Holds a gear motor that turns a robot's climbing arms. Datum: the motor's axis and its front face; distances run toward the side frame.

- Motor 26 mm across, pilot 13 x 1.5, four M2.5 threads on a 20 mm circle. Its far end is held elsewhere.
- The frame's flat inner face lies at 26 mm. The frame is 6 thick and can be drilled.
- A pinion on the motor's shaft, from 4.5 mm on, has its outer end in a ball bearing in that frame. Both must share one axis. A set screw at 7 mm clamps the pinion and must be reachable when all is in place.
- The mating gear, 52 across, runs at 12 to 18 mm; its axis lies 34 mm ahead.
- Free room: 16 mm ahead, where a clutch disc turns beside the gear, and behind, where wires run; 30 above and below.
- Tooth load up to 580 N, at 15 mm.
- Dry inside the hull; the frame is its outer wall, and wet on the far side. 100 a year.

The pinion runs between the motor and a bearing in the frame, so a bracket that sits slightly off would bend the motor's shaft. That decides the fixing: two 3 mm dowels place the bracket, with their holes held to 0.02 mm, and four M3 screws through the frame only clamp it. The holes for screws and dowels go right through the hull's wall, so both are set in a sealant that stays soft.

I mill it in one piece from 6061. A 3.5 mm plate takes the motor, with a 13 mm hole for the pilot and countersunk screws, so that the pinion clears their heads. Two legs, 8 x 22 mm in section, stand on the frame 36 mm apart, one above and one below the pinion. Short, thick legs keep the tooth load from tilting the motor.

Toward the mating gear the plate tapers and ends 14 mm from the axis, and the legs stop at 8 mm. A 12 mm hole through both legs lets a key reach the pinion's set screw.

CAD program (OpenSCAD, mm):

```openscad
// Motor bracket.

$fn = 96;

HULL_X = 74;
FRAME_T = 6;
FRAME_X = HULL_X - FRAME_T;
CLEAR = 2.9;  // clearance hole for M2.5
SINK = 5.6;  // countersink for M2.5 ISO 7046 and ISO 10642 heads
MOTOR_PILOT = 13;
MOTOR_PCD = 20;
MOTOR_SCREW = 2.5;
MOTOR_SCREWS = [for (u = [-1, 1], v = [-1, 1]) [u, v] * MOTOR_PCD / sqrt(8)];
FLIPPER_MOTOR_X = 42;
BRACKET_T = 3.5;
BRACKET_FROM = -14;
BRACKET_TO = 14;
BRACKET_LEG = [18, 26];
BRACKET_Z = (BRACKET_LEG[0] + BRACKET_LEG[1]) / 2;
BRACKET_EYE = [3, 10.5, 12];  // a hole through both legs: place, height, diameter
BRACKET_SCREWS = [for (u = [-4, 10], v = [-1, 1]) [u, v * BRACKET_Z]];
BRACKET_DOWELS = [for (v = [-1, 1]) [3, v * BRACKET_Z]];
DOWEL_HOLE = 5.2;
BRACKET_THREAD = 8;
DOWEL_PRESS = 2.98;

high = FRAME_X - FLIPPER_MOTOR_X;
inner = BRACKET_LEG[0];
outer = BRACKET_LEG[1];
leg = BRACKET_SCREWS[0][0] - 4;
eps = 0.01;

// Holes of diameter d, from z0 to z1.
module rounds(places, d, z0, z1) {
    for (p = places)
        translate([p[0], p[1], z0])
            cylinder(d = d, h = z1 - z0);
}

// Countersinks whose mouths lie at z.
module sinks(places, size, mouth, z) {
    depth = (mouth - size) / 2;
    for (p = places)
        translate([p[0], p[1], z - depth])
            cylinder(r1 = size / 2, r2 = mouth / 2 + eps, h = depth + eps);
}

module plate() {
    linear_extrude(BRACKET_T)
        polygon([
            [BRACKET_TO, outer],
            [leg, outer],
            [BRACKET_FROM, inner - 8],
            [BRACKET_FROM, -(inner - 8)],
            [leg, -outer],
            [BRACKET_TO, -outer]
        ]);
}

module legs() {
    for (y = [-outer, inner])
        translate([leg, y, 0])
            cube([BRACKET_TO - leg, outer - inner, high]);
}

difference() {
    union() {
        plate();
        legs();
    }
    rotate([90, 0, 0])
        rounds([BRACKET_EYE], BRACKET_EYE[2], -outer - eps, outer + eps);
    rounds([[0, 0]], MOTOR_PILOT, -eps, BRACKET_T + eps);
    rounds(MOTOR_SCREWS, CLEAR, -eps, BRACKET_T + eps);
    sinks(MOTOR_SCREWS, MOTOR_SCREW, SINK, BRACKET_T);
    rounds(BRACKET_SCREWS, 3, high - BRACKET_THREAD, high + eps);
    rounds(BRACKET_DOWELS, DOWEL_PRESS, high - DOWEL_HOLE, high + eps);
}
```
